- Covers and clamps the twist reducer at the front of a robot's wrist. Heights are from the reducer's seat, forward.
- Reducer: flange 138 mm across and 12 thick, then a body of 112 mm up to 35 mm. Its flange has 12 clearance holes for M6 on a 125 mm circle; the tapped holes behind are 12 deep.
- The wrist barrel behind the seat is 150 mm across, and the outline should run on from it.
- A tool flange of 100 mm diameter turns in front, from 39 mm on.
- Peak torque through the joint: 395 N m.
- Paint mist, wiped down daily.
- 800 rings a year.

Torque first: 395 N m on a 62.5 mm radius over 12 screws is 530 N each, which M6 screws hold by friction if the clamping reaches the reducer's flange. So the ring bears on the front of that flange, and its skirt ends 0.5 mm short of the barrel.

It is turned from 6061 tube. The outside is 150 mm, to match the barrel, and narrows to 124 mm over the last 19 mm, so that paint wipes off and the tool has room. Inside it clears the flange at 138.2 mm and the body at 112.4 mm. It ends at 35 mm, 4 mm behind the turning flange.

The screw heads sit in counterbores with 8 mm of metal under them. Ring and flange together make 20 mm, so an M6 × 30 engages 10 mm. The counterbores leave only 0.8 mm to the bore; that edge carries no load.

The part in build123d (millimetres):

```python
"""Nose ring."""

import math
from typing import NamedTuple
from build123d import *

PITCH = {3: 0.5, 4: 0.7, 5: 0.8, 6: 1, 8: 1.25, 10: 1.5, 12: 1.75, 16: 2, 20: 2.5, 24: 3}  # ISO 261
CLEAR = {3: 3.4, 4: 4.5, 5: 5.5, 6: 6.6, 8: 9, 10: 11, 12: 13.5, 16: 17.5, 20: 22}  # ISO 273
SINK = {4: 8, 5: 10, 6: 11, 8: 15, 10: 18, 12: 20, 16: 26, 20: 40}
DRAFT = 1.5
LEAD_IN = 0.5
WAYS = {"+X": (1, 0, 0), "-X": (-1, 0, 0), "+Y": (0, 1, 0), "-Y": (0, -1, 0), "+Z": (0, 0, 1), "-Z": (0, 0, -1)}


class Seat(NamedTuple):
    """A round face or bore that looks along up: its floor lies at level and its mouth rise above that. island leaves a spigot."""
    name: str
    up: str
    level: float
    d: float
    rise: float
    at: tuple = (0, 0)
    fit: bool = False
    island: float = 0


class Flat(NamedTuple):
    """A milled face, pocket or keyway between the limits u and v, with corners of radius r."""
    name: str
    up: str
    level: float
    u: tuple
    v: tuple
    rise: float
    r: float = 11


class Holes(NamedTuple):
    """Holes from level inward: "tap", "clear" (for that screw), "drill" or "ream". sink is the height of a counterbore above level, and run_out how far the drill goes past the reamer."""
    name: str
    up: str
    level: float
    at: list
    kind: str
    size: float
    depth: float
    sink: float = 0
    sink_d: float = 0
    run_out: float = 1


class Reducer(NamedTuple):
    """A reducer unit; heights run from the seat of its flange toward the output."""
    name: str
    od: float
    flange: float
    pilot: float
    below: float
    body: float
    top: float
    out_d: float
    out_z: float
    bolts: tuple
    out_bolts: tuple
    grams: tuple


def ring(pcd, count, at=(0, 0), start=None):
    """Evenly spaced points on a bolt circle, half a step off the first axis unless start is given."""
    return [polar(pcd / 2, (180 / count if start is None else start) + 360 * k / count, at) for k in range(count)]


def polar(radius, angle, at=(0, 0)):
    return (at[0] + radius * math.cos(math.radians(angle)), at[1] + radius * math.sin(math.radians(angle)))


def chamfered(profile, size=LEAD_IN):
    """A turned profile (r, z), anticlockwise, with a lead-in at each square outside corner."""
    out = []
    for a, b, c in zip(profile[-1:] + profile, profile, profile[1:] + profile[:1]):
        p, q = Vector(*b) - Vector(*a), Vector(*c) - Vector(*b)
        if b[0] > 4 and abs(p.dot(q)) < 1e-6 and p.cross(q).Z > 0 and min(p.length, q.length) > 2.5 * size:
            out += [(v.X, v.Y) for v in (Vector(*b) - p.normalized() * size, Vector(*b) + q.normalized() * size)]
        else:
            out.append(b)
    return out


def sleeve(bore, od, z0, z1):
    return [(bore / 2, z0), (od / 2, z0), (od / 2, z1), (bore / 2, z1)]


J6_GEAR = Reducer("strain wave reducer, short unit 32, 80 to 1, 153 N m, with crossed roller bearing", 138, 12, 90, 3, 112, 35, 90, 39, (125, 12, 6), (61, 12, 5), (1600, 750, 300))
BARREL_R = 75
NOSE_RING = chamfered([(69.1, 0.5), (BARREL_R, 0.5), (BARREL_R, 16), (62, 35), (56.2, 35), (56.2, J6_GEAR.flange), (69.1, J6_GEAR.flange)])
NOSE_RING_CUTS = [Holes("screws", "+Z", 20, ring(*J6_GEAR.bolts[:2]), "clear", 6, 9, 15)]


def point(up, level, at=(0, 0)):
    """The point at level on the axis of up, with at on the two other axes."""
    p = list(at)
    p.insert("XYZ".index(up[1]), level)
    return tuple(p)


def spot(up, level, at=(0, 0), turn=0):
    """A place at that point, with its z along up."""
    return Plane(point(up, level, at), x_dir=point(up, 0, (1, 0)), z_dir=WAYS[up]).location * Rot(0, 0, turn)


def outline(corners):
    """A sketch through corners (u, v) or (u, v, radius)."""
    if sum(a[0] * b[1] - a[1] * b[0] for a, b in zip(corners, corners[1:] + corners[:1])) < 0:
        corners = corners[::-1]
    bends = []
    for a, b, c in zip(corners[-1:] + corners, corners, corners[1:] + corners[:1]):
        here, r = Vector(b[:2]), b[2] if len(b) > 2 else 0
        p, q = (Vector(a[:2]) - here).normalized(), (Vector(c[:2]) - here).normalized()
        half = math.radians(p.get_angle(q)) / 2
        bends.append([here + p * (r / math.tan(half)), here + (p + q).normalized() * (r / math.sin(half) - r), here + q * (r / math.tan(half))] if r else [here])
    with BuildSketch() as sketch:
        with BuildLine():
            for bend, following in zip(bends, bends[1:] + bends[:1]):
                if len(bend) > 1:
                    ThreePointArc(*bend)
                if (following[0] - bend[-1]).length > 1e-6:
                    Line(bend[-1], following[0])
        make_face()
    face = sketch.face()
    return face if face.normal_at().Z > 0 else -face


def oblong(u, v, r=0):
    return [(u[0], v[0], r), (u[1], v[0], r), (u[1], v[1], r), (u[0], v[1], r)]


def seen_from(up, corners):
    """Corners on the two other axes, as they lie in spot(up, ...)."""
    return [(c[0], c[1] if up in ("+X", "-Y", "+Z") else -c[1], *c[2:]) for c in corners]


def slab(up, level, corners, height, draft=DRAFT, edge=0):
    """An outline drawn from level along up, with draft, and its far edge rounded."""
    with BuildPart() as part:
        extrude(outline(seen_from(up, corners)), height, taper=draft)
        if edge:
            fillet(part.faces().sort_by(Axis.Z)[-1].edges(), edge)
    return spot(up, level) * part.part


def turned(profile, up="+Z", at=(0, 0)):
    """A profile (r, z) revolved about the axis up through at."""
    with BuildPart() as part:
        revolve(Plane.XZ * outline(list(profile)), Axis.Z)
    return spot(up, 0, at) * part.part


def drilled(holes):
    """Diameter and depth of the drill that makes or opens these holes."""
    if holes.kind == "tap":
        return round(holes.size - PITCH[holes.size] + 0.01, 1), holes.depth + 2 * PITCH[holes.size]
    if holes.kind == "ream":
        return round(holes.size - 0.2, 1), holes.depth + holes.run_out
    return CLEAR[holes.size] if holes.kind == "clear" else holes.size, holes.depth


def machine(features):
    """Cuts faces, bores, grooves and holes from the part that is being built."""
    cutters = []
    for f in features:
        if isinstance(f, Flat):
            cutters.append(slab(f.up, f.level, oblong(f.u, f.v, f.r), f.rise, 0))
            continue
        if isinstance(f, Holes):
            d, deep = drilled(f)
            profile = [(0, -deep - d / 2 / math.tan(math.radians(70))), (d / 2, -deep)]
            profile += [(d / 2, -f.depth), (f.size / 2, -f.depth), (f.size / 2, 0)] if f.kind in ("tap", "ream") else [(d / 2, 0)]
            profile += [((f.sink_d or SINK[f.size]) / 2, z) for z in (0, f.sink) if f.sink] + [(0, f.sink)]
        elif isinstance(f, Seat) and f.fit:
            profile = [(0, 0), (f.d / 2, 0), (f.d / 2, f.rise - LEAD_IN), (f.d / 2 + LEAD_IN, f.rise), (0, f.rise)]
        elif isinstance(f, Seat) and f.island:
            profile = [(f.island / 2, 0), (f.d / 2, 0), (f.d / 2, f.rise), (f.island / 2 - LEAD_IN, f.rise), (f.island / 2, f.rise - LEAD_IN)]
        else:
            profile = sleeve(0, f.d, 0, f.rise)
        cutter = turned(profile)
        cutters += [spot(f.up, f.level, at) * cutter for at in (f.at if isinstance(f, Holes) else [f.at])]
    if cutters:
        add(cutters, mode=Mode.SUBTRACT)


def finished(blank, cuts=(), *cores):
    with BuildPart() as piece:
        add(blank)
        for core in cores:
            add(core, mode=Mode.SUBTRACT)
        machine(cuts)
    return piece.part


result = finished(turned(NOSE_RING), NOSE_RING_CUTS)
```
